- This part joins the middle of a power-line insulator to the steel pin that carries the whole cutout.
- Measure from the axis of the insulator's core rod, at its mid-height.
- Core rod: glass-epoxy, 25 mm in diameter, running straight through. It must not be drilled or notched.
- Mounting pin: 20 mm round steel bar, square to the rod and pointing backwards. Its front end lies 24 mm behind the rod's axis, and it starts to bend 55 mm behind it.
- Silicone is moulded over the joint afterwards: 44 mm across for 29 mm above and below the middle, and a 30 mm boss round the pin that ends 47 mm behind the axis. Leave about 3 mm of rubber round the rod and 2 mm round the pin.
- The worst load is a 300 N horizontal slam, 218 mm above the middle: 65 N·m, bending the pin up or down.
- 20,000 a year.

Two round bars meet here at right angles, and 65 N·m has to pass between them without a hole in the rod. So the sleeve wraps the rod and has a stub behind it for the pin. It is forged in S355, which can be both crimped and welded.

The sleeve is 52 mm long, which fits the 58 mm of thick rubber. If the moment reaches the rod at the sleeve's two ends, each carries 65,400 / 52 = about 1.26 kN; a shorter sleeve would press harder. The bore is 25.25 mm with a lead-in at one end, and the 6.4 mm wall is crimped.

The stub is 26 mm across, with a blind bore 18 mm deep whose floor sets the pin's position. The pin is welded round the mouth, 42 mm behind the axis, on its straight part. The hollow stub sees 65,400 / 1,090 mm³ = 60 MPa.

Both axes lie in the parting plane, so one pair of dies forms the blank. The ends have 3 degrees of draft.

CAD program (CadQuery, mm):

```python
"""Centre sleeve."""

import cadquery as cq

ROD_D = 25
FITTING_D = 38
SLEEVE_L, STUB_D, STUB_X, PIN_X = 52, 26, 42, 24
SLIP, LEAD_IN = 0.25, 1  # play and chamfer of the sockets before they are crimped or welded
MOUNT_D = 20

stub = cq.Workplane("ZY").circle(STUB_D / 2).extrude(STUB_X + 1)
drafted = (
    cq.Workplane("XZ")
    .rect(2 * STUB_X, SLEEVE_L)
    .extrude((FITTING_D + 2) / 2, both=True, taper=3)
)
forging = (
    cq.Workplane("XY")
    .cylinder(SLEEVE_L + 2, FITTING_D / 2)
    .union(stub)
    .edges("%BSPLINE")
    .fillet(3)
    .intersect(drafted)
)

bore = cq.Workplane("XY").circle((ROD_D + SLIP) / 2).extrude(SLEEVE_L, both=True)
lead_in = cq.Solid.makeCone(
    ROD_D / 2 + LEAD_IN, ROD_D / 2, LEAD_IN, pnt=cq.Vector(0, 0, -SLEEVE_L / 2)
)
socket = (
    cq.Workplane("YZ", origin=(-PIN_X, 0, 0))
    .circle((MOUNT_D + SLIP) / 2)
    .extrude(-STUB_X)
)
sleeve = forging.cut(bore).cut(lead_in).cut(socket)

result = sleeve
```
